This gear turns the table of a welding positioner, carries the faceplate and passes the welding current. Heights are from its underside.

- Pinion: 18 teeth, module 4, 20°, case-hardened, 216 mm away, reaching from -3 to 30 mm. Ratio 5:1, at most 2 rpm.
- Torque 600 Nm, peak 1,200 Nm.
- Below: the spindle's flange, 140 mm in diameter, with its face at 9 mm, six M10 threads at 57 mm radius (30°, 90° and so on) and an 8 mm dowel at 60°. Its 80 mm spigot passes through.
- Above: the faceplate at 39.5 mm, held by six M10 screws at 112 mm radius.
- Two current shoes rub on the underside between 135 and 166 mm radius.
- A fixed cover lies from 32 to 34 mm, with a hole of 323 mm.
- Grease by hand; dusty shop.
- 40 a year.

The ratio and centre distance give 90 teeth and a 360 mm pitch circle. 600 Nm makes 3.33 kN at the teeth; with 30 mm of face the contact stress is 190 x 2.49 x √(3,333 x 6 / (30 x 72 x 5)) = 644 MPa. Quenched and tempered 42CrMo4 bears that at 2 rpm without later hardening, which could warp the disc. Hobbing suits 40 a year.

The teeth end at 30 mm, 2 mm under the cover. A hub of 320 mm rises through the cover's hole to 39.5 mm and seats the faceplate, with six M10 threads.

Underneath, a recess of 141 mm, 9 mm deep, takes the flange. The rest is one flat face; the shoes' track ends 9 mm inside the tooth roots and misses every hole. Six counterbored screws and the dowel join gear and spindle, with 19.5 mm of steel under the heads. The 80 mm bore centres on the spigot.

Both faces are ground before hobbing.

The model, in FreeCAD:

```python
"""Table gear."""

from math import acos, cos, degrees, pi, radians, sin, sqrt, tan

import FreeCAD as App
import Part
from FreeCAD import Vector

FACE_Z = 147  # top of the faceplate; this, FLANGE_Z and GEAR_Z are heights above the positioner's tilt axis, 83 mm below the gear's underside
LEAD = 1  # lead-in of seats and shaft ends
CLEAR = {4: 4.5, 5: 5.5, 6: 6.6, 8: 9, 10: 11, 12: 13.5}
TAPER_ID = 80
FLANGE_D, FLANGE_Z, FLANGE_T, FLANGE_BOLT_R, DOWEL_D, DOWEL_ANGLE = 140, 77, 15, 57, 8, 60
MODULE = 4
GEAR_TEETH = 90
BACKLASH = 0.15
GEAR_T, GEAR_FACE, GEAR_HUB = 39.5, 30, 320  # the teeth end under the gear cover
ROOT_FILLET = 1.5  # as an ISO 53 hob leaves it
FACE_T = 24.5
FACE_BOLTS, FACE_BOLT_R, FACE_BOLT_ANGLE = 6, 112, 30
SINK = {4: (8, 5), 8: (15, 9), 10: (18, 11), 12: (20, 13)}  # counterbores for ISO 4762: diameter, depth
GEAR_Z = FACE_Z - FACE_T - GEAR_T
RECESS_D, RECESS_H = FLANGE_D + 1, FLANGE_Z + FLANGE_T - GEAR_Z
UP = Vector(0, 0, 1)


def polar(r, angle):
    return Vector(r * cos(radians(angle)), r * sin(radians(angle)), 0)


def ring(r, count, start=0):
    return [polar(r, start + 360 * k / count) for k in range(count)]


FLANGE_BOLTS = ring(FLANGE_BOLT_R, FACE_BOLTS, FACE_BOLT_ANGLE)
FACE_HOLES = ring(FACE_BOLT_R, FACE_BOLTS, FACE_BOLT_ANGLE)
DOWEL_AT = polar(FLANGE_BOLT_R, DOWEL_ANGLE)


def radius_arc(start, end, radius):
    """The short arc from start to end that bulges to the left."""
    chord = end - start
    sagitta = radius - sqrt(radius**2 - (chord.Length / 2) ** 2)
    left = Vector(-chord.y, chord.x, 0).normalize()
    return Part.Arc(start, (start + end) * 0.5 + left * sagitta, end)


def gear_outline(teeth):
    """Involute teeth of 20 degrees, one of them on +x."""
    pitch = MODULE * teeth / 2
    base, root, tip = pitch * cos(radians(20)), pitch - 1.25 * MODULE, pitch + MODULE
    involute = lambda r: tan(acos(base / r)) - acos(base / r)
    half = lambda r: degrees((pi * MODULE / 2 - BACKLASH) / 2 / pitch + involute(pitch) - involute(r))
    slope = acos(base / root)
    blend = ROOT_FILLET * tan((pi / 2 - slope) / 2)
    foot, toe = root + blend * cos(slope), half(root) + degrees(blend / root)
    flank = (foot, (2 * foot + tip) / 3 + 0.5, tip)
    tooth = [
        radius_arc(polar(root, -toe), polar(foot, -half(foot)), ROOT_FILLET),
        Part.Arc(*[polar(r, -half(r)) for r in flank]),
        Part.Arc(polar(tip, -half(tip)), polar(tip, 0), polar(tip, half(tip))),
        Part.Arc(*[polar(r, half(r)) for r in reversed(flank)]),
        radius_arc(polar(foot, half(foot)), polar(root, toe), ROOT_FILLET),
        Part.Arc(polar(root, toe), polar(root, 180 / teeth), polar(root, 360 / teeth - toe)),
    ]
    edges = [arc.toShape() for arc in tooth]
    return Part.Face(Part.Wire([e.rotated(Vector(), UP, 360 * k / teeth) for k in range(teeth) for e in edges]))


part = gear_outline(GEAR_TEETH).extrude(UP * GEAR_FACE)
part = part.fuse(Part.makeCylinder(GEAR_HUB / 2, GEAR_T)).removeSplitter()
part = part.cut(Part.makeCylinder(TAPER_ID / 2, GEAR_T))
part = part.cut(Part.makeCylinder(RECESS_D / 2, RECESS_H))
rim = [
    e
    for e in part.Edges
    if isinstance(e.Curve, Part.Circle)
    and abs(e.Curve.Radius - TAPER_ID / 2) < 1e-4
    and abs(e.CenterOfMass.z - RECESS_H) < 1e-4
]
part = part.makeChamfer(LEAD, rim)

holes = [Part.makeCylinder(DOWEL_D / 2, GEAR_T, DOWEL_AT)]
for at in FLANGE_BOLTS:
    sink_d, sink_depth = SINK[10]
    holes.append(Part.makeCylinder(CLEAR[10] / 2, GEAR_T, at))
    holes.append(Part.makeCylinder(sink_d / 2, sink_depth, at + UP * (GEAR_T - sink_depth)))
for at in FACE_HOLES:
    holes.append(Part.makeCylinder(10 / 2, GEAR_T, at))  # M10
for hole in holes:
    part = part.cut(hole)

result = part
Part.show(result)
```
